Objects dropped or poked through a furnace's slotted top cover must not reach the live element tips and braids below, which carry up to 64 V at about 250 °C, yet cooling air must still leave through the slots. Measured from the middle plane and the front of the furnace's case, behind the door, the slots span 72 to 508 mm in depth; below them live parts lie 114 to 175 mm out on both sides, and one braid with its bolt crosses between the sides at 88 to 100 mm depth. Four steel posts, 165 mm out at 55 and 470 mm depth, take M4 screws and end 1.5 mm above the tips; they stand on a steel frame that warms by up to 200 K. Two ribs under the cover, 81 to 84 mm out, come down to 4 mm above the posts' tops at the front and dip 9 mm below them farther back. The yearly need is 60.

The shield should cover what is live and leave the rest open to the air. The live parts form a U, so the sheet does too: two arms from 100 to 195 mm out, joined at the front by a bridge from 43 to 105 mm depth. The arms run back to 525 mm, 17 mm past the last slot. Between and outside them the air rises freely.

By itself, the shield stops only what comes straight down. The cover lies 11 mm above the sheet's underside, and the next slots begin 12.5 mm behind the bridge: a wire pushed in forward at 45° passes 1.5 mm under the bridge's edge and meets the crossing braid. The arms' outer edges can be passed in the same way. The top cover's designer is therefore asked for a stainless mesh, fixed flat under all its slots and slit for the two ribs, with openings of 1 mm and wire of 0.25 mm. It stops any wire thicker than 1 mm, and leaves (1 / 1.25)² = 64% of the slots' area to the air. Woven, it is 0.5 mm thick, and clears the sheet by 11 - 2 - 0.5 = 8.5 mm. Only mesh and shield together meet the need, so no furnace may be switched on before its cover has the mesh.

With the tips only 1.5 mm below, the sheet must insulate at 250 °C. Rigid mica does both, and a laser cuts the outline without a tool. At 2 mm it leaves 2 mm under the ribs where they cross the bridge. Farther back the ribs hang lower than the sheet, so the arms' inner edges stay 16 mm outside them.

Over the 415 mm between posts the steel grows by 12e-6 x 200 x 415 = 1.0 mm. Holes of 5.5 mm round M4 screws give 1.5 mm in all, so the mica isn't pulled. All corners have 10 mm radii.

The model, in CadQuery:

```python
"""Terminal shield. Keeps what falls or is poked straight down through the top cover's slots off the elements' tips and braids. Against what comes at a slant, the cover still needs a mesh under its slots. The air leaves round it."""

import cadquery as cq

CLEAR = {3: 3.4, 4: 4.5, 5: 5.5, 6: 6.6, 8: 9}  # ISO 273 medium
TIE_YS = (55, 470)
SHIELD_XS, SHIELD_YS, SHIELD_T = (100, 195), (43, 105, 525), 2  # mica over the live braids: inner and outer edge; front edge, bridge's rear edge, ends
SHIELD_POSTS = [(s * 165, y) for y in TIE_YS for s in (-1, 1)]
SIDES = (-1, 1)

(inner, outer), (front, bridge, back) = SHIELD_XS, SHIELD_YS
half = ((outer, front), (outer, back), (inner, back), (inner, bridge))
shield = (
    cq.Workplane("XY")
    .polyline([(s * x, y) for s in SIDES for x, y in half[::s]])
    .close()
    .extrude(SHIELD_T)
    .edges("|Z")
    .fillet(10)
    .faces(">Z")
    .workplane(origin=(0, 0, SHIELD_T))
    .pushPoints(SHIELD_POSTS)
    .hole(CLEAR[5])  # room for the growth of the steel frame under the posts
)

result = shield
```
